The eyes of a toy lizard glow, and each needs a lens that also holds its lamp. The lens goes into the head from inside, through a 10.0 mm hole that stays straight for 1.4 mm above its seat. Taking that seat as zero, the pocket beneath is 11.5 mm across, and a rib on the cover, 3 mm long, comes up to 1.0 mm below the seat on one side only, 4.7 mm from the hole's axis. The lamp is a 3 mm LED, 5.2 mm tall, with a collar 3.8 mm across and 1 mm high. Children will poke the eye, and it must not come out toward them. Make 400,000 a year.

Polycarbonate is clear and hard to crack, and a polished injection mould gives the dome its gloss in one shot. A flange 11.3 mm across and 1 mm thick sits behind the seat, so the lens can't come out forward. Its underside just meets the cover's rib, which stops that side being pushed in. With that rib alone, the far side would have only its grip in the hole, 0.06 mm on the diameter, and a hard poke could tip the lens into the head. So I ask the cover's designer for a second rib opposite the first, also 4.7 mm from the axis: 3 mm long, 1 mm thick, and up to 1.0 mm below the seat. Its farthest corner is 5.4 mm from the axis, inside the pocket's 5.75 mm radius. The flange's underside is flat all round, so it will rest on both ribs whichever way the lens is turned. The cover must have that second rib before the eye is made; until then, a hard poke can still tip the lens into the head. Above the flange, a band 10.06 mm across presses into the 10 mm hole and takes out any rattle.

A solid dome would be over 5 mm thick and would sink as it cooled. I core it out to a 1.1 mm outer wall and a separate tube round the lamp, with a 3.08 mm bore and a 1 mm wall. The LED slides in until its collar meets the tube's end, 0.2 mm below the seat, and its tip then stops just short of the dome, which is 1.2 mm thick there. The LED is loose in the bore, so a drop of glue at the collar holds it, of a kind that doesn't craze polycarbonate. The gate sits on the flange, out of sight.

CAD program (CadQuery, mm):

```python
"""Eye. A lens with a socket for its lamp; its flange's upper face is z = 0."""

import math

import cadquery as cq

WALL = 1
GRIP = 0.06
EYE_D = 10

r = (EYE_D + GRIP) / 2

# The dome is level at its top (0, 5.2) and ends at (r, 1.1)
rise = 5.2 - 1.1
dome_r = (r**2 + rise**2) / (2 * rise)
half_angle = math.atan2(rise, r)
dome_mid = (dome_r * math.sin(half_angle), 5.2 - dome_r * (1 - math.cos(half_angle)))

lens = (
    cq.Workplane("XZ")
    .moveTo(r - 1.1, 0.6)
    .lineTo(r - 1.1, -WALL)
    .lineTo(r + 0.6, -WALL)
    .lineTo(r + 0.6, 0)
    .lineTo(r, 0)
    .lineTo(r, 1.1)
    .threePointArc(dome_mid, (0, 5.2))
    .lineTo(0, 4)
    .lineTo(1.54, 3.7)
    .lineTo(1.54, -0.2)
    .lineTo(2.55, -0.2)
    .lineTo(2.6, 2.7)
    .lineTo(2.9, 2.7)
    .lineTo(3.6, 1.8)
    .close()
    .revolve(360, (0, 0, 0), (0, 1, 0))
)

result = lens
```
